A pool robot's lid needs a catch that a wet finger can open and that shuts when the lid is pushed down. Datum: midway between two cups in the lid, on their floors; y to the rear, z up, mm.

- Cups: x ±19, 8.1 wide at the mouth, with 3.9 holes through their floors. The lid's pocket floor lies at z 11.9.
- The visible top lies flush with the lid, about z 15 at y −11.
- Catch: a window in the body's wall, 32 wide and 12 high, upper edge at z −36. The wall's front face is at y −21.6 there, and the wall is 2.6 thick.
- The finger pulls forward, from a recess in front of the wall.
- Opening force: 5 to 10 N.
- Sun and chlorinated water; opened daily in season.
- 30,000 a year.

A separate spring and pivot would be three pieces in salt water. One ASA injection moulding does the work instead, with its top plate as the spring.

The plate is 1.5 mm thick and bends over about 19.5 mm, between its screwed bosses and the paddle. The hook hangs 51 mm below the plate, so 5° of bend draws it back 4.4 mm. It engages 3.7 mm, which leaves 0.7 mm to spare.

The strain is 0.75 × 0.087 / 19.5 = 0.33 %, or about 8 MPa at a modulus of 2,300 MPa. With a plate some 79 mm wide, the bend takes a moment of 2,300 × 22.2 × 0.087 / 19.5 = 228 N mm. The paddle stands less than 3 mm off the wall, so no finger gets behind it: the finger pulls on the plate's front lip, 27 mm below the bend.

That forward pull is 228 / 27 = 8.4 N, within the limit. The plate (`LATCH_T`) can't be much thicker: at 1.8 mm the bend would take 394 N mm and the pull 15 N, some 5 N over the limit.

The hook is 28 mm wide, for the 32 mm window. Five ramps under it run right to its tip, and push it aside as the lid closes. Two ribs ahead of the paddle tie it to the front of the plate.

CAD program (CadQuery, mm):

```python
"""Latch. Badge plate, paddle and hook in one. It is screwed to the lid at its rear edge, and its plate is the spring.

Drawn from the robot's origin: the brief's datum, midway between the cups' floors, lies at (0, -120, 256) here. The axes point the same way.
"""

import math
import cadquery as cq

FINE_DRAFT = 0.6
SIDES = (1, -1)  # left, right
PILOT = {2.9: 2.3, 3.5: 2.8, 4.2: 3.3}  # cored holes for thread-forming screws
SEAM = (243, 0.147, 141, -178, 171, 5.5, 5.7, 1, 0)
LID_BELLY = (263.5, 0.121, 129.5, -168, 159, 9, 5.8, 0.5, 17)
LID_CREASE = (283.6, 0.089, 109, -146.5, 146, 11, 4.7, 0.8, 14)
LID_FIELD = (280, 0.089, 83, -95, 126, 6, 6, 0.65, 0)
RECESS_BACK = -141.3
BADGE_BACK, BADGE_HALF, BADGE_Z, PADDLE_Y, PADDLE_HALF, PADDLE_Z = -113.5, 45.5, 243, -146.5, 41, 207
LATCH_T = 1.5  # the plate is the spring: its thickness sets the finger's pull
HOOK_Z = 219.3
HOOK_HALF = 14
LATCH_SCREWS = [(s * 19, -120) for s in SIDES]
CUP_FLOOR = 256
HOOK_REACH = 3.4


def lean(height, draft):
    return abs(height) * math.tan(math.radians(draft))


def polar(r, degrees):
    return r * math.cos(math.radians(degrees)), r * math.sin(math.radians(degrees))


def Pad(width, length, height, draft=FINE_DRAFT):
    """A drafted block that stands on z = 0, or hangs from it if its height is negative."""
    less = lean(height, draft)
    return (
        cq.Workplane("XY")
        .rect(width, length)
        .workplane(offset=height)
        .rect(width - 2 * less, length - 2 * less)
        .loft(ruled=True)
    )


def Post(d, height, draft=FINE_DRAFT):
    """A drafted round boss or bore that stands on z = 0, or hangs from it if its height is negative."""
    way = cq.Vector(0, 0, 1 if height > 0 else -1)
    return cq.Workplane(obj=cq.Solid.makeCone(d / 2, d / 2 - lean(height, draft), abs(height), cq.Vector(0, 0, 0), way))


def prism(plane, corners, start, end, r=0):
    """The body of an outline on a plane, between two distances along the plane's normal."""
    outline = cq.Sketch().polygon(corners + corners[:1])
    if r:
        outline = outline.vertices().fillet(r)
    return cq.Workplane(plane).workplane(offset=start).placeSketch(outline).extrude(end - start)


def spot(level, angle, wider, longer):
    """The point of a level's outline at an angle round its middle."""
    z, rise, half, front, rear, full_front, full_rear, taper, bow = level
    u, v = polar(1, angle)
    n = full_front if v < 0 else full_rear
    across, along = (w / (abs(u) ** n + abs(v) ** n) ** (1 / n) for w in (u, v))
    y = (front + rear) / 2 + along * ((rear - front) / 2 + longer - bow * across ** 2 * (v < 0))
    return cq.Vector(across * (half + wider) * (1 - taper * (0.04 * along + 0.07 * along ** 2)), y, z + rise * y)


def closed(points):
    """A smooth closed curve through points, in four lengths."""
    count, quarter, twice = len(points), len(points) // 4, points + points

    def way(k):
        return ((twice[k + 1] - twice[k - 1]) * 8 - twice[k + 2] + twice[k - 2]) * (1 / 12)

    return cq.Wire.assembleEdges([
        cq.Edge.makeSpline(
            twice[k:k + quarter + 1],
            tangents=[way(k), way(k + quarter)],
            parameters=list(range(quarter + 1)),
            scale=False,
        )
        for k in range(0, count, quarter)
    ])


def round_the_body(count):
    return [90 + 360 * k / count for k in range(count)]


def ring(level, wider=0.0, longer=None, higher=0.0, count=80):
    """The flat outline of a level."""
    longer = wider if longer is None else longer
    return closed([spot(level, angle, wider, longer) + cq.Vector(0, 0, higher) for angle in round_the_body(count)])


def dome(inset=0.0):
    """The lid's outer body, or that body less a wall: a gently bowed front between square shoulders, and a dished top inside their crease."""
    body = cq.Solid.makeLoft([
        ring(SEAM, 1 - 0.9 * inset, 0.5 - 0.9 * inset, -1.5 - inset / 4),
        ring(LID_BELLY, -0.75 * inset, None, -0.65 * inset),
        ring(LID_CREASE, -0.45 * inset, None, -inset),
    ])
    dish = cq.Solid.makeLoft([
        ring(LID_FIELD, 0, None, -inset),
        ring(LID_CREASE, -1.5 - inset / 2, None, 0.2 - inset),
    ], True)
    return cq.Workplane(obj=body).cut(cq.Workplane(obj=dish))


def badge_outline():
    """The latch's plate seen from above."""
    half = [(BADGE_HALF + 1.5, -182), (BADGE_HALF - 4, -146), (BADGE_HALF - 9.5, BADGE_BACK)]
    return prism("XY", half + [(-x, y) for x, y in half[::-1]], BADGE_Z, 300, 7)


inside = (
    Pad(2 * PADDLE_HALF + 1, 3.4, PADDLE_Z - 281, draft=0.52)
    .translate((0, PADDLE_Y + 1.4, 280))
    .intersect(prism("XZ", [(-PADDLE_HALF + 0.5, PADDLE_Z), (PADDLE_HALF - 0.5, PADDLE_Z), (PADDLE_HALF + 0.4, 300), (-PADDLE_HALF - 0.4, 300)], 100, 200, 9))
)
for s in SIDES:
    inside = inside.union(Pad(2.8, 27, BADGE_Z + 0.5 - 280, draft=0.52).translate((s * (PADDLE_HALF - 2), PADDLE_Y - 12, 280)))
for x, y in LATCH_SCREWS:
    inside = inside.union(Post(7.9, CUP_FLOOR - 275).translate((x, y, 275)))
    inside = inside.cut(Post(PILOT[3.5] + 0.1, 12).translate((x, y, CUP_FLOOR)))

room = dome(LATCH_T / 2).union(cq.Workplane("XY", origin=(0, -145, 200)).box(120, 30, 46, centered=(True, True, False)))
latch = dome().intersect(badge_outline()).cut(dome(LATCH_T)).union(inside.intersect(room))

root, tip = PADDLE_Y + 2, (RECESS_BACK + HOOK_REACH, HOOK_Z - 1.4)
latch = latch.union(prism("YZ", [(root, HOOK_Z), (tip[0], HOOK_Z - 0.5), tip, (tip[0] - 1.4, HOOK_Z - 2.6), (root, HOOK_Z - 2.9)], -HOOK_HALF, HOOK_HALF))

# ramps that lead the hook in, right to its tip
slope = prism("YZ", [(root, tip[1]), tip, (root, PADDLE_Z + 0.5)], -20, 20)
for k in range(-2, 3):
    ramp = Pad(1.6, 20, PADDLE_Z - tip[1]).translate((k * (2 * HOOK_HALF - 1.6) / 4, *tip))
    latch = latch.union(ramp.intersect(slope))

result = latch
```
